This part joins a servomotor's shaft to a loose pinion shaft in line with it, on a robot's shoulder axis.

All distances run from the motor's flange face. The motor shaft is 32 mm thick, has its shoulder at 4 mm and ends at 58 mm. Its parallel key, 10 x 8 mm and sunk 5 mm, lies from 11 to 56 mm. The pinion shaft starts at 58.5 mm. Its external spline has 17 teeth of module 1.5, 28.5 mm over the tips, from 65 to 75 mm. Each tooth is cut 0.07 mm thin. That shaft must stay free to tilt a little and to slide 0.5 mm each way, since motor and gearbox may sit 0.2 mm out of line.

For its first 26 mm the joint passes through a cast hole of 64 mm. Torque reverses and peaks at 45 N m. It runs in gear oil at motor speed, 3,000 rpm. Yearly need: 400.

One sleeve does both jobs: a keyed bore for the motor and a splined socket for the pinion. It is turned from 42CrMo4; the keyway is slotted and the spline broached.

The outside is 56 mm, which leaves 4 mm all round in the cast hole and 8.8 mm of steel over the keyway. The sleeve starts against the shaft's shoulder at 4 mm and ends at 76 mm. The 32 mm bore runs to 64 mm. The socket fills the last 12 mm, so the 10 mm spline stays engaged wherever it slides.

So short a spline lets the pinion shaft tilt, for its thin teeth and the socket's own 0.03 mm leave 0.1 mm of play. The load is small: 45 N m at a radius of 12.75 mm is 3.5 kN, shared by 17 teeth.

No keyway broach can pass through the keyed bore, because the socket behind it is narrower, so a slotting tool cuts the keyway stroke by stroke. A 12 mm cross hole at the keyway's end gives the tool room to run out. An M6 set screw, a quarter turn from the key, holds the sleeve on the shaft.

The part in FreeCAD (millimetres):

```python
"""Shoulder hub."""

import math
import FreeCAD as App
import Part
from FreeCAD import Vector

PX = Vector(1, 0, 0)
PY = Vector(0, 1, 0)
PZ = Vector(0, 0, 1)


def polar(radius, angle):
    return radius * math.cos(math.radians(angle)), radius * math.sin(math.radians(angle))


SPLINE_PLAY = 0.03  # added to each gap of the socket, which is never quenched; the pinion's teeth are 0.07 thin besides
SHAFT, SHAFT_LENGTH = 32, 58
KEY_WIDTH, KEY_HIGH, KEY_SUNK = 10, 8, 5
HUB_SPLINE = (1.5, 17)  # module, count


def tip(teeth):
    module, count = teeth
    return module * (count + 2)


def minor(teeth):
    """The hole that an inner spline is broached from."""
    module, count = teeth
    return round(module * (count - 2) + 0.2, 1)


START, STEP, END = 4, 64, 76
HUB = 56
CHAMFER = 0.5
PINION_SCREW, PINION_SCREW_AT = 6, 18


def turn(profile):
    """Revolves points (diameter, height) about the z axis."""
    points = [Vector(d / 2, 0, z) for d, z in profile]
    return Part.Face(Part.makePolygon(points + points[:1])).revolve(Vector(0, 0, 0), PZ, 360)


def half_tooth(module, count, r, thinned):
    """Half the angle, in degrees, of a 20 degree involute tooth at radius r."""
    pitch_r, involute = module * count / 2, lambda a: math.tan(a) - a
    base_r = pitch_r * math.cos(math.radians(20))
    return math.degrees((math.pi * module / 2 - thinned) / (2 * pitch_r) + involute(math.radians(20)) - involute(math.acos(min(base_r / r, 1))))


def socket_outline(teeth):
    m, n = teeth
    low, high = minor(teeth) / 2 - 0.1, tip(teeth) / 2 + 0.15
    radii = [low + (high - low) * k / 4 for k in range(5)]
    return [polar(r, k * 360 / n + side * half_tooth(m, n, r, -SPLINE_PLAY)) for k in range(n) for side in (-1, 1) for r in radii[::-side]]


def spline_socket(teeth, low, high):
    points = [Vector(x, y, low) for x, y in socket_outline(teeth)]
    return Part.Face(Part.makePolygon(points + points[:1])).extrude(PZ * (high - low))


def keyway(low, high):
    top = SHAFT / 2 + KEY_HIGH - KEY_SUNK + 0.2
    return Part.makeBox(top, KEY_WIDTH, high - low, Vector(0, -KEY_WIDTH / 2, low))


def pinion_thread():
    return Part.makeCylinder(PINION_SCREW / 2, HUB, Vector(0, 0, PINION_SCREW_AT), PY)


def keyway_relief():
    """A cross hole for the slotting tool to run out in, where the bore is blind."""
    return Part.makeCylinder((KEY_WIDTH + 2) / 2, HUB, Vector(0, 0, SHAFT_LENGTH - 1), PX)


bore = minor(HUB_SPLINE)
hub = turn([
    (HUB - 2 * CHAMFER, START),
    (HUB, START + CHAMFER),
    (HUB, END - CHAMFER),
    (HUB - 2 * CHAMFER, END),
    (bore + 2 * CHAMFER, END),
    (bore, END - CHAMFER),
    (bore, STEP + CHAMFER),
    (bore + 2 * CHAMFER, STEP),
    (SHAFT, STEP),
    (SHAFT, START + CHAMFER),
    (SHAFT + 2 * CHAMFER, START),
])
hub = hub.cut(keyway(START, SHAFT_LENGTH))
hub = hub.cut(pinion_thread())
hub = hub.cut(keyway_relief())
hub = hub.cut(spline_socket(HUB_SPLINE, STEP, END))

result = hub
Part.show(result)
```
